One press at the front of a mini centrifuge frees its lid. This part takes the finger's push and holds the lid's tongue. Datum: rotor axis and bench, front −y; mm.

- Swings 9° about y −80, z 49.8, in two bearings 3.2 wide, open at the top, just outside x −23.5 and x 13.3. The housing's ceiling at z 52 keeps the part in them when the lid is pulled.
- Tongue at x −21.5, its rear face near y −89: an eye 5.2 wide, lower edge at z 33.3 when latched, sloping 25°, top at z 37. Tongue and eye lie 18.5° askew. Engage by 1.5; a closing tongue must push the part aside.
- A spring 6 across pushes forward at x 9.5, z 38.5 with 8 N, its end at y −77.9. The rest stop is a wall at y −82.
- The part comes out to the finger through a window 12.1 wide at x 9.5, below z 35.6, in a wall whose face is near y −97. The window's floor ends the stroke.
- Finger force at most 12 N. 20,000 a year.

The finger is at x 9.5 and the tongue at x −21.5, so the part is a tab and a hook joined by a bar, with an arm at each end up to the pivot. It is moulded in acetal, because hook and trunnions rub without grease.

The tab's nose reaches y −105. A finger near y −101.5 has a lever of 21.5 mm against the spring's 11.3 mm, so pressing starts at 8 × 11.3 / 21.5 = 4.2 N. Two low ribs give grip.

The hook is 4 mm wide and reaches 1.5 mm into the eye. Its underside slopes 25°, close to the arc it swings on, so lifting the lid does not push it out. Its sloping top lets the closing tongue push it back.

The trunnions are 3 mm across and stand out 2.8 mm; two small slides form them. The thick tab and the neck between it and its arm are cored from below, leaving 2 mm on top.

The part in CadQuery (millimetres):

```python
"""Release lever. The tab and, out of sight, a bar across to the hook and two arms that hang on trunnions."""

from math import radians, tan
import cadquery as cq

WALL = 2
DECK = 54
LEDGE = [(-60, 35.5), (-25, 37.5), (5, 42.5), (35, 48.5), (64, 52.5)]  # y, z along the ledge
LEDGE_LOW = LEDGE[0][1]
SLOT_TOP = 37.5
TONGUE_X = -21.5
TONGUE_Y = -89.1
TONGUE_LEAN, TONGUE_SKEW = 8, 18.5  # it lies along the lid's swing, and along the deck's wall
EYE_Z = 32.5
HOOK_W = 4
CATCH, CATCH_ANGLE, LATCH_LIFT = 1.5, 25, 0.8  # the catch follows the hook's arc; the latched rim stands so far over the ledge
RELEASE_X, TAB_W, LEVER_Z, TAB_TOP, TAB_BACK, TAB_FRONT, TAB_NOSE = 9.5, 11.5, 29, 35.2, -87, -100, -105
PIVOT_Y = -80
PIVOT_Z = 49.8
ARM_W = 7.5
ARM_R = 2
TRUNNION_D = 3
TRUNNION_L = 2.6


def slope(angle):
    return tan(radians(angle))


def block(x, y, size, z0, z1, draft=1):
    """A rib or pocket of this size at z0, that narrows toward z1."""
    return cq.Workplane("XY", origin=(x, y, z0)).rect(*size).extrude(z1 - z0, taper=draft)


def skewed(profile, w):
    """A profile of y, z points at the tongue's middle, drawn along the deck's wall to this width."""
    shift = w * slope(TONGUE_SKEW)
    wire = cq.Wire.makePolygon([cq.Vector(TONGUE_X - w / 2, y + shift / 2, z) for y, z in profile], close=True)
    return cq.Workplane(obj=cq.Solid.extrudeLinear(cq.Face.makeFromWires(wire), cq.Vector(w, -shift, 0)))


def on_tongue(z, depth=0):
    """y, z of the shut lid's tongue, so deep under its inner face."""
    return TONGUE_Y + (LEDGE_LOW - z) * slope(TONGUE_LEAN) - depth, z


def hook_underside():
    """y, z from the hook's tip, along the catch and down to its arm."""
    y, z = on_tongue(EYE_Z + LATCH_LIFT)
    return [(y - run, z + run * slope(CATCH_ANGLE)) for run in (CATCH, -1)] + [(y + 5, LEVER_Z)]


LEVER_SIDES = [(TONGUE_X - HOOK_W / 2, -1), (RELEASE_X + ARM_W / 2, 1)]

foot, (tip_y, tip_z), hook_top = ARM_R + 0.2, hook_underside()[0], SLOT_TOP - 0.6
lever = (
    cq.Workplane("YZ", origin=(RELEASE_X - TAB_W / 2, 0, 0))
    .polyline([(TAB_NOSE, LEVER_Z), (TAB_BACK, LEVER_Z), (TAB_BACK - 0.1, TAB_TOP), (TAB_FRONT, TAB_TOP), (TAB_NOSE, LEVER_Z + 1)])
    .close()
    .extrude(TAB_W)
    .faces(">Z").edges("<Y").fillet(1)
)
# The tab narrows toward its nose
half = [(TAB_W / 2 - 1.2, TAB_NOSE - 1), (TAB_W / 2, -91), (TAB_W / 2, TAB_BACK + 1)]
lever = lever.intersect(
    cq.Workplane("XY", origin=(RELEASE_X, 0, LEVER_Z))
    .polyline(half + [(-x, y) for x, y in half[::-1]])
    .close()
    .extrude(10, taper=1)
)
for y in (1.6, 3.2):
    lever = lever.union(block(RELEASE_X, TAB_FRONT + y, (TAB_W - 3, 0.7), TAB_TOP, TAB_TOP + 0.3, 15))  # grip ribs

# Arms, bar, hook and trunnions
lever = lever.union(block(RELEASE_X, (TAB_BACK + PIVOT_Y) / 2, (ARM_W - 0.4, PIVOT_Y - TAB_BACK + 2), LEVER_Z, TAB_TOP))
lever = lever.union(block((RELEASE_X + TONGUE_X) / 2, PIVOT_Y, (RELEASE_X - TONGUE_X, 2 * ARM_R), LEVER_Z, TAB_TOP, 0.6))
for x, w in ((RELEASE_X, ARM_W), (TONGUE_X, HOOK_W)):
    arm = (
        cq.Workplane("YZ", origin=(x - w, 0, 0))
        .moveTo(PIVOT_Y - foot, LEVER_Z)
        .lineTo(PIVOT_Y + foot, LEVER_Z)
        .lineTo(PIVOT_Y + ARM_R, PIVOT_Z)
        .threePointArc((PIVOT_Y, PIVOT_Z + ARM_R), (PIVOT_Y - ARM_R, PIVOT_Z))
        .close()
        .extrude(2 * w)
    )
    if x == TONGUE_X:
        arm = arm.union(skewed([*hook_underside(), (PIVOT_Y, LEVER_Z), (PIVOT_Y, hook_top), (tip_y + 1.7, hook_top), (tip_y, tip_z + 0.3)], 2 * w))
    lever = lever.union(arm.intersect(block(x, PIVOT_Y, (w, 30), LEVER_Z, DECK, 0.55)))
for x, s in LEVER_SIDES:
    lever = lever.union(
        cq.Workplane("YZ", origin=(x - s, PIVOT_Y, PIVOT_Z)).circle(TRUNNION_D / 2).extrude(s * (TRUNNION_L + 1))
    )

# Cored from below
lever = lever.cut(block(RELEASE_X, -94.5, (TAB_W - 5, 11), LEVER_Z, TAB_TOP - WALL, 2))
lever = lever.cut(block(RELEASE_X, -86, (ARM_W - 4, 10), LEVER_Z, TAB_TOP - WALL, 2))

result = lever
```
